A quadcopter of up to 1.1 kg stands on the tail edge of its floor plate and on this part, which holds up the nose. Datum: underside of the floor plate, y to the tail from the arm pivots.
- Fixed to the plate by two M3 screws from below at (±9.5, −39.5), with flanged heads of 6.9 mm. The screws leave 3 mm for this part under the plate.
- The plate's front edge is at y = −52.5. The nose reaches forward to y = −97; its underside runs level with the plate to y = −88, then rises to 13 mm at the tip. It must stay at least 15 mm off the ground with the craft loaded.
- The craft must not tip sideways on rough grass.
- A slot in the plate, from y = −33.1 to −26.9, must stay open for a key.
- Load: about half the weight, 5.4 N, at rest. It should also take a level 10 cm drop.
- 300 a year.

The skid has to reach far forward, spread wide and give way in a drop. I print it solid and flat, so the layers run along two prongs and bending does not pull them apart.

The prongs droop 21.5° and splay 15°. Their tips stand near y = −90, 25 mm below the plate and 50 mm apart. They deepen from 3.8 mm at the tip to about 7.5 mm at the root, so the bending spreads along the whole length.

At rest each takes 2.7 N at about 45 mm: 122 N mm over 77 mm³, or 1.6 MPa. The drop is the hard case. In PETG it is estimated at 41 to 56 MPa against 35 allowable, so a PETG skid stands but may crack. The usual TPU 95A is too soft for these prongs. At about 50 MPa a prong gives 4.3 mm per newton, so at rest the nose would sink 12 mm and keep about 13 of its 25 mm, short of the 15 asked. In the drop each prong would take up only 0.07 of its 0.27 J before the nose struck the ground.

So skids for flight are ordered in a hard TPU of about 400 MPa (Shore 75D). A prong then gives 0.54 mm per newton: at rest the nose sinks about 1.5 mm and keeps about 23. In the drop it sinks about 19 mm and stays about 6 mm off the ground. Each prong then carries about 35 N, which brings 20 MPa, and this TPU does not crack at that.

The rear end stops at y = −34, clear of the key slot. Seats of 7.4 mm take the screw heads and leave 3 mm to clamp.

The model, in CadQuery:

```python
"""Landing skid, drawn lying on the underside of its prongs; SKID_AT tilts it into place under the plate, in the brief's datum."""

from math import radians, tan
import cadquery as cq


def pairs(*points):
    """Each point and its mirror image across the centre line."""
    return [(side * x, y) for x, y in points for side in (1, -1)]


# TPU 75D, about 400 MPa: in 95A the nose sinks too far, and PETG may crack in a drop
SOFT_EDGE = 0.5  # chamfer on printed edges
M3_CLEAR = 3.2
FLANGED_HEAD = 6.9  # ISO 7380-2 M3
SKID_SCREW = (9.5, -39.5)
SKID_Y, SKID_DROOP = -27, 21.5
PRONG_W, PRONG_TIP_W, PRONG_TAPER, PRONG_L, PRONG_SPLAY, PRONG_TIP_X = 8.2, 6.6, 10, 68, 15, 25.2
PRONG_TIP_T, PRONG_RISE = 3.8, 4.6  # depth at the tip, and angle of the upper face
SKID_ROOT, SKID_ROOT_X = (7.5, 21), 15  # rear end and crotch, and half the width at the screws
SKID_WINDOW_Y, SKID_WINDOW = -14.2, (7, 7)
SKID_GRIP, SKID_SEAT_D = 3, FLANGED_HEAD + 0.5  # its screws take 0.2 N m
SKID_AT = cq.Location((0, SKID_Y, 0), (SKID_DROOP, 0, 0))


def outline(corners):
    """A polygon with a radius at each corner."""
    points = [(x, y) for x, y, _ in corners]
    shape = cq.Sketch().polygon(points + points[:1])
    for x, y, r in corners:
        shape = shape.reset().vertices(cq.selectors.NearestToPointSelector((x, y, 0))).fillet(r)
    return shape.reset()


def both_sides(half):
    """The whole outline from its half on +x."""
    return outline(half + [(-x, y, r) for x, y, r in reversed(half)])


middle = lambda way: PRONG_TIP_X - (PRONG_L - way) * tan(radians(PRONG_SPLAY))
knee = PRONG_L - PRONG_TAPER
shoulder = PRONG_L - (PRONG_TIP_X + PRONG_W / 2 - SKID_ROOT_X) / tan(radians(PRONG_SPLAY))
half = [(SKID_ROOT_X, -SKID_ROOT[0], 3), (SKID_ROOT_X, -shoulder, 10), (middle(knee) + PRONG_W / 2, -knee, 10),
        (PRONG_TIP_X + PRONG_TIP_W / 2, -PRONG_L, 1.5), (PRONG_TIP_X - PRONG_TIP_W / 2, -PRONG_L, 1.5),
        (middle(knee) - PRONG_W / 2, -knee, 10), (middle(SKID_ROOT[1]) - PRONG_W / 2, -SKID_ROOT[1], 7)]
plate = cq.Plane(SKID_AT.inverse)  # the underside of the lower plate
back = cq.Plane(cq.Location((0, -PRONG_L, PRONG_TIP_T), (PRONG_RISE, 0, 0)))  # the upper face of the prongs

skid = (
    cq.Workplane("XY")
    .placeSketch(both_sides(half))
    .extrude(3 * PRONG_TIP_T)
    .cut(cq.Workplane(back).rect(4 * PRONG_L, 4 * PRONG_L).extrude(PRONG_L))
)
skid = skid.faces(">Z").edges().fillet(1)
skid = skid.faces("<Z").edges().chamfer(SOFT_EDGE)
skid = skid.cut(cq.Workplane(plate).rect(4 * PRONG_L, 4 * PRONG_L).extrude(PRONG_L))

window = (
    cq.Workplane("XY", origin=(0, SKID_WINDOW_Y, 0))
    .rect(*SKID_WINDOW)
    .extrude(3 * PRONG_TIP_T)
    .edges("|Z")
    .fillet(2)
)
holes = cq.Workplane(plate).pushPoints(pairs(SKID_SCREW)).circle(M3_CLEAR / 2).extrude(PRONG_L, both=True)
seats = (
    cq.Workplane(plate)
    .workplane(offset=-SKID_GRIP)
    .pushPoints(pairs(SKID_SCREW))
    .circle(SKID_SEAT_D / 2)
    .extrude(-2 * SKID_GRIP)
)

result = skid.cut(window).cut(holes).cut(seats)
```
